The last cell's aluminium tab, 28 mm high and 0.3 mm thick, has to pass 50 A to the fuse of a battery module, of which 70,000 are made a year. Measured from the tab's outer face, its mid-height and the front of the plastic carrier that it comes through, the tab reaches 7 mm forward, and the fuse's M5 bolt lies 12.85 mm outward and 8 mm up, over a threaded seat 17 mm forward. A sense board, 8 to 9.6 mm forward, takes the cell's voltage through a soldered 2.5 mm hole, 0.75 mm outward and 21 mm down, and shifts a little lengthwise as board and carrier grow differently with heat.

One stamping can join tab, fuse and sense board, so there is no joint between them. It is 1.5 mm copper, tin plated.

A flat leg, 28 × 7 mm, lies along the tab for an ultrasonic weld. From its upper part a strip 15 mm wide runs forward and bends outward to a pad with a 5.5 mm hole. Where strip and leg meet, they overlap by 13.5 mm, the narrowest place on the way to the bolt: 50 / (13.5 × 1.5) = 2.5 A/mm².

The sense pin is 1.5 mm square, 2.1 mm over its corners, and pointed to find the 2.5 mm hole. It stands 1.6 mm out of the board for the solder. The board's movement would strain that joint if the pin were stiff. A 10 mm slit in the leg therefore lengthens the pin's arm from 7 to 17 mm, which makes the arm about (17 / 7)³ = 14 times softer in sideways bending. But the board pulls on the pin about 7 mm in front of the arm, and so also twists the arm, which the slit makes only 17 / 7 = 2.4 times softer, and bends the pin, which it doesn't change. Leg and strip give too, with or without the slit, for over the 14.5 mm between strip and arm only the thin tab holds the leg. At the soldered joint the slit therefore makes the whole terminal only about 2 times softer if the solder lets the pin tilt, and about 1.5 times if it holds it upright.

CAD program (FreeCAD, mm):

```python
"""Plus terminal. The last tab is welded to its leg; a slit there frees the arm of its sense pin.

x runs outward, y up and z forward. The tab's outer face, its mid-height and the carrier's front,
from which the brief measures, lie at x = 228.15, y = 21 and z = 2."""

import math

import FreeCAD as App
import Part
from FreeCAD import Vector

CLEAR = {2.5: 2.9, 3: 3.4, 3.5: 4, 4: 4.5, 5: 5.5, 6: 6.6, 8: 9, 10: 11}  # clearance holes
SIDES = (-1, 1)
CELLS = 32
CELL_T = 12.2
TAB_W, TAB_T, TAB_Z, TAB_OFF = 28, 0.3, 21, 0.3
WEB_T = 1.2
PAD_FITTED = 8.6
BAY = 4 * CELL_T + WEB_T + PAD_FITTED
BAY_X = [(i - (CELLS / 4 - 1) / 2) * BAY for i in range(CELLS // 4)]
CELL_X = [x + s * (PAD_FITTED / 2 + n * CELL_T) for x in BAY_X for s, n in ((-1, 1.5), (-1, 0.5), (1, 0.5), (1, 1.5))]
TAB_X = [x + SIDES[i % 2] * TAB_OFF for i, x in enumerate(CELL_X)]
CARRIER_T = 2
LINK_H = 7
SENSE_PIN_W = 1.5
SENSE_PIN_TOP = 13.2
SENSE_PIN_POINT = 0.5
TERMINAL_SLIT = 10
TERMINAL_X, TERMINAL_Z, TERMINAL_OFF, TERMINAL_T, TERMINAL_W = 241, 29, 19, 1.5, 15
LINK_TOP = CARRIER_T + LINK_H

x, top, pad = TAB_X[-1] + TAB_T / 2, LINK_TOP, TERMINAL_OFF + TERMINAL_T / 2
edge, pin, arm = TAB_Z - TAB_W / 2, SENSE_PIN_W / 2, CARRIER_T + SENSE_PIN_W

# Leg with the slit and the pointed sense pin
leg_points = [
    (-pin, CARRIER_T),
    (edge + TAB_W, CARRIER_T),
    (edge + TAB_W, top),
    (edge, top),
    (edge, arm + TERMINAL_T),
    (edge + TERMINAL_SLIT, arm + TERMINAL_T),
    (edge + TERMINAL_SLIT, arm),
    (pin, arm),
    (pin, SENSE_PIN_TOP - SENSE_PIN_POINT),
    (pin - SENSE_PIN_POINT, SENSE_PIN_TOP),
    (-pin + SENSE_PIN_POINT, SENSE_PIN_TOP),
    (-pin, SENSE_PIN_TOP - SENSE_PIN_POINT),
]
leg_wire = Part.makePolygon([Vector(x, y, z) for y, z in leg_points + leg_points[:1]])
leg = Part.Face(leg_wire).extrude(Vector(TERMINAL_T, 0, 0))

# Folded sheet, bent with an inside radius of one thickness
y0 = TERMINAL_Z - TERMINAL_W / 2
end = TERMINAL_X + TERMINAL_W / 2
low, high = pad - TERMINAL_T / 2, pad + TERMINAL_T / 2
r_in, r_out = TERMINAL_T, 2 * TERMINAL_T
bend_x, bend_z = x + r_out, high - r_out
c45 = math.sqrt(0.5)

p1 = Vector(x, y0, top)
p2 = Vector(x, y0, bend_z)
p3 = Vector(bend_x, y0, high)
p4 = Vector(end, y0, high)
p5 = Vector(end, y0, low)
p6 = Vector(bend_x, y0, low)
p7 = Vector(x + TERMINAL_T, y0, bend_z)
p8 = Vector(x + TERMINAL_T, y0, top)
outer_mid = Vector(bend_x - r_out * c45, y0, bend_z + r_out * c45)
inner_mid = Vector(bend_x - r_in * c45, y0, bend_z + r_in * c45)
section = Part.Wire([
    Part.LineSegment(p1, p2).toShape(),
    Part.Arc(p2, outer_mid, p3).toShape(),
    Part.LineSegment(p3, p4).toShape(),
    Part.LineSegment(p4, p5).toShape(),
    Part.LineSegment(p5, p6).toShape(),
    Part.Arc(p6, inner_mid, p7).toShape(),
    Part.LineSegment(p7, p8).toShape(),
    Part.LineSegment(p8, p1).toShape(),
])
sheet = Part.Face(section).extrude(Vector(0, TERMINAL_W, 0))

hole = Part.makeCylinder(CLEAR[5] / 2, 3 * TERMINAL_T, Vector(TERMINAL_X, TERMINAL_Z, low - TERMINAL_T))
bar = leg.fuse(sheet).cut(hole).removeSplitter()

result = bar
Part.show(result)
```
